- Holds a 0.3 mm thick polyester filter mesh taut over the debris basin of a pool cleaner, and closes the joint between basin and body.
- Datum: the basin's rim plane. The rim's outline is 254 × 272 mm, its opening 248 × 266 mm.
- The body above has a groove 3.2 to 6.2 mm inside that outline. Its mouth is 4.7 mm above the datum and its floor 13 mm.
- A sponge strip 4 mm high lies on the groove's floor and wants about a quarter of squeeze.
- Two latches clamp basin, frame and body together.
- Free mesh area: at least 200 × 220 mm.
- A clogged mesh may see 0.05 bar from below.
- Rinsed by hand, often; chlorinated water.
- 100,000 a year.

The danger is the mesh itself. Clogged, it takes 218 × 236 mm × 0.005 N/mm² = 257 N and pulls the long bars inward.

Cross ribs would stiffen them but catch leaves. Instead, a tongue on top of the frame stands in the body's groove, whose inner wall stops the bars. The tongue is 2.1 mm thick at its root and reaches 10.1 mm above the datum. That leaves 2.9 mm for the 4 mm strip, a squeeze of 28%, so the same tongue makes the seal.

The frame is injection moulded in PP over the mesh's edge, which reaches 6 mm into the bars at mid thickness; no glue or clips are needed. Bars are 17.5 mm wide and 4 mm thick. A tapered lip, 2.5 mm deep, drops into the basin's opening and lines the frame up.

The model, in FreeCAD:

```python
"""Net frame. Its lip lines it up on the tray. Its tongue presses the seal, and hooks behind the chassis's inner rim against the mesh's pull."""

import math

import FreeCAD as App
import Part
from FreeCAD import Vector

DRAFT = 1
TRAY_W, TRAY_L, TRAY_R, TRAY_TOP = 254, 272, 16, 66
NET_T, NET_BAR, MESH_T, MESH_GRIP = 4, 18, 0.3, 6
TONGUE_INSETS = (3.6, 5.7)
SEAL_H = 4
SEAL_SQUEEZE = 1.1
LEDGE_Z = 79


def oblong(w, h, radius, z=0):
    """A centred rectangle with rounded corners, as a wire at height z."""
    x, y = w / 2 - radius, h / 2 - radius
    edges = []
    last = Vector(x + radius, -y, z)
    for cx, cy, start in ((x, y, 0), (-x, y, 90), (-x, -y, 180), (x, -y, 270)):
        a, b, c = [
            Vector(cx + radius * math.cos(math.radians(t)), cy + radius * math.sin(math.radians(t)), z)
            for t in (start, start + 45, start + 90)
        ]
        edges.append(Part.LineSegment(last, a).toShape())
        edges.append(Part.Arc(a, b, c).toShape())
        last = c
    return Part.Wire(edges)


def prism(size, z0, z1, draft=DRAFT):
    """The oblong of that width, length and radius at z0, drawn to z1 and narrowing on the way."""
    w, h, radius = size
    root = oblong(w, h, radius, z0)
    if not draft:
        return Part.Face(root).extrude(Vector(0, 0, z1 - z0))
    d = abs(z1 - z0) * math.tan(math.radians(draft))
    tip = oblong(w - 2 * d, h - 2 * d, radius - d, z1)
    return Part.makeLoft([root, tip], True, True)


def rim_line(inset):
    """The tray's outline, drawn in by inset: width, length and corner radius."""
    return TRAY_W - 2 * inset, TRAY_L - 2 * inset, max(TRAY_R + 2.5 - inset, 5)


def rim_wall(outer, inner, root, tip, draft=DRAFT):
    """A wall between two insets from the tray's outline."""
    return prism(rim_line(outer), root, tip, draft).cut(prism(rim_line(inner), root, tip, -draft))


def make_mesh():
    return prism(rim_line(NET_BAR - MESH_GRIP), 0, MESH_T, 0)


frame = prism((TRAY_W - 1, TRAY_L - 1, TRAY_R), 0, NET_T)
frame = frame.fuse(rim_wall(*TONGUE_INSETS, 0, -2.5, 4))
frame = frame.fuse(rim_wall(*TONGUE_INSETS, NET_T, LEDGE_Z - SEAL_H + SEAL_SQUEEZE - TRAY_TOP, 2))
frame = frame.removeSplitter()
frame = frame.cut(prism(rim_line(NET_BAR), 0, NET_T, 0))
frame = frame.cut(make_mesh().translated(Vector(0, 0, (NET_T - MESH_T) / 2)))

result = frame.removeSplitter()
Part.show(result)
```
